- The hook on a basket's door that a sprung wire loop pulls on to keep the door shut.
- Datum: flat outer face of the door's end piece, below the loop's bar.
- The bar is 2 in diameter, its centre 3 above the face when shut. It is straight for 15, between legs 21 apart inside.
- Pull: along the face towards the lever, about 77 N shut and 140 N at the moment of closing.
- The cook lays the bar on with a gloved finger and lifts it off again. It must not slip off while the basket tumbles.
- About 20 of flat face is free on the side away from the lever.
- The door's position varies by some tenths from basket to basket.
- Near the fire, greasy, washed. 300 a year.

Bending a strip back over its own foot by 120° makes a hook that holds the bar down as well as along. The strip is 1.5 mm stainless 304, laser-cut and formed over a mandrel.

The inside radius of 1.5 mm seats the 2 mm bar at the right height, 3 mm above the face. The tip leans over the bar, yet leaves a mouth of nearly 5 mm to slip it in and out.

At 12 mm wide it stays on the straight part of the bar, clear of the loop's corners. The closing pull of 140 N acts 2.25 mm above the middle of the foot, which bends the root with 315 / 4.5 = 70 MPa.

The flat foot reaches 15 mm away from the lever and has no locating holes. It can be slid to a gauge before it is welded, which takes out the door's variation.

The part in OpenSCAD (millimetres):

```openscad
// Latch keeper.

$fn = 96;

SHEET = 1.5;
KEEPER_W = 12;
KEEPER_FOOT = 15;
KEEPER_TIP = 3;
KEEPER_BEND = 120;

tip_angle = 180 - KEEPER_BEND;
bend_step = 360 / $fn;

function polar(radius, angle) = radius * [cos(angle), sin(angle)];

// Point on the bend, the angle counted from the foot.
function on_bend(radius, angle) = [SHEET, 2 * SHEET] + polar(radius, -90 - angle);

module keeper_profile() {
    tip = on_bend(2 * SHEET, KEEPER_BEND) + polar(KEEPER_TIP, tip_angle);

    polygon([
        [KEEPER_FOOT, 0],
        for (a = [0 : bend_step : KEEPER_BEND]) on_bend(2 * SHEET, a),
        tip,
        tip + polar(SHEET, tip_angle - 90),
        for (a = [KEEPER_BEND : -bend_step : 0]) on_bend(SHEET, a),
        [KEEPER_FOOT, SHEET]
    ]);
}

rotate([90, 0, 0])
    linear_extrude(height = KEEPER_W, center = true)
        keeper_profile();
```
